We need the lid of the gearbox that drives a robot vacuum's brush roller. It closes the grease in and steadies the outer ends of the shafts.

Measure heights from the case's back face; its rim is at 13 mm. The rim's outline is two 13 mm radii, 48 mm apart, joined by straight sides. Along that line, from the motor's axis:

- 13.8 mm: fixed 2 mm steel pin, ends at 14.8 mm; its gear ends at 11.5 mm
- 27.6 mm: the same pin; gear ends at 11.2 mm; up to 35 N at your end
- 48 mm: nylon gear ending at 11.2 mm, its face recessed 1.7 mm round the stub, held endways by a ball bearing in the case, with a 5 mm stub that turns and ends at 13.6 mm; 1,250 rpm, 3.3 N running, 20 N stalled

The case has three cored posts, at −9.7 mm on the line and at 38 mm, 10.3 mm to either side. Dust and hair are everywhere outside. 100,000 a year.

The turning stub decides the material. Acetal runs well against nylon in grease, so the cover can be the bearing itself and a bush is saved. The stub's load is 3.3 N over about 9 mm², or 0.4 MPa, at 0.33 m/s.

The cover is a 2 mm moulded plate that follows the case's outline. Three bosses reach inward and support the shafts close to the load. Those at the pins stop 0.2 mm from the gears, which sets their end play; the third faces the nylon gear's recess and never touches it, since the ball bearing holds that gear endways. The pins sit in 2.05 mm holes and the stub in a 5.2 mm one, all with chamfers, since the cover has to find three shafts at once. At the second pin, 35 N on about 6 mm² gives 6 MPa.

All three holes are blind, to keep grease in and hair out. The pins reach nearly through the plate, so a 1 mm raised disc covers each. Three 2.5 mm holes pass 2.2 mm screws into the posts.

CAD program (build123d, mm):

```python
"""Roller gear cover."""

import math
from build123d import *

WALL = 2
DRAFT = 1
CLEAR_S = 2.5
PINION = 12
GEAR = 34
PIN_D = 2
ROLLER_MODULE = 0.6
TRAIN_R = 13.2
TRAIN_W = 13
TRAIN = [0, *(ROLLER_MODULE * z / 2 for z in (PINION + GEAR, 2 * (PINION + GEAR), 2 * PINION + 4 * GEAR))]
TRAIN_SCREWS = [(38, 10.3), (38, -10.3), (-9.7, 0)]


def polar(r, angle, x=0, y=0):
    return x + r * math.cos(math.radians(angle)), y + r * math.sin(math.radians(angle))


def disc(d, x=0, y=0):
    return Face(Wire.make_circle(d / 2, Plane((x, y, 0))))


def discs(d, points):
    return [disc(d, x, y) for x, y in points]


def link(a, ra, b, rb):
    """The outline round two circles."""
    way = math.degrees(math.atan2(b[1] - a[1], b[0] - a[0]))
    spread = math.degrees(math.acos((ra - rb) / math.dist(a, b)))
    p = [polar(ra, way + spread, *a), polar(ra, way + 180, *a), polar(ra, way - spread, *a),
         polar(rb, way - spread, *b), polar(rb, way, *b), polar(rb, way + spread, *b)]
    return Face(Wire([Edge.make_three_point_arc(*p[:3]), Edge.make_line(p[2], p[3]), Edge.make_three_point_arc(*p[3:]), Edge.make_line(p[5], p[0])]))


def drafted(face, z0, z1, draft=DRAFT, on=Plane.XY):
    """A prism that has the sketch's size at z0 and narrows toward z1."""
    solid = Solid.extrude(Pos(0, 0, z0) * face, (0, 0, z1 - z0))
    if draft:
        sides = [f for f in solid.faces() if abs(f.normal_at().Z) < 0.5]
        solid = solid.draft(sides, Plane((0, 0, z0), z_dir=(0, 0, z1 - z0)), draft)
    return on.location * solid


def pad(faces, z0, z1, draft=DRAFT, on=Plane.XY, mode=Mode.ADD):
    add([drafted(f, z0, z1, draft, on) for f in (faces if isinstance(faces, list) else [faces])], mode=mode)


def pocket(faces, z0, z1, draft=DRAFT, on=Plane.XY):
    pad(faces, z0, z1, draft, on, Mode.SUBTRACT)


def holes(d, points, z0, z1, on=Plane.XY):
    pocket(discs(d, points), z0, z1, 0, on)


def lead_ins(d, points, mouth, toward, on=Plane.XY):
    """Chamfers at the mouths of holes."""
    pocket(discs(d + 0.6, points), mouth, mouth + math.copysign(0.4, toward - mouth), 45, on)


def train_outline(inset=0):
    return link((0, 0), TRAIN_R - inset, (TRAIN[-1], 0), TRAIN_R - inset)


ROLLER_SPAN, IDLER_SPAN = (3, 6.5, 11.5), (7.3, 11.2)

pins, axle = [(u, 0) for u in TRAIN[1:3]], [(TRAIN[-1], 0)]
with BuildPart() as cover:
    pad(train_outline(0.15), TRAIN_W, TRAIN_W + WALL)
    pad(disc(5, *pins[0]), TRAIN_W, ROLLER_SPAN[2] + 0.2)
    pad([disc(5, *pins[1]), disc(8.5, *axle[0])], TRAIN_W, IDLER_SPAN[1] + 0.2)
    pad(discs(5, pins), TRAIN_W + WALL, TRAIN_W + WALL + 1)
    holes(PIN_D + 0.05, pins, 0, TRAIN_W + WALL + 0.1)
    holes(5.2, axle, 0, TRAIN_W + 1)
    for point, d, span in zip(pins + axle, (PIN_D + 0.05, PIN_D + 0.05, 5.2), (ROLLER_SPAN, IDLER_SPAN, IDLER_SPAN)):
        lead_ins(d, [point], span[-1] + 0.2, TRAIN_W)
    holes(CLEAR_S, TRAIN_SCREWS, 0, TRAIN_W + WALL)

result = cover.part
```
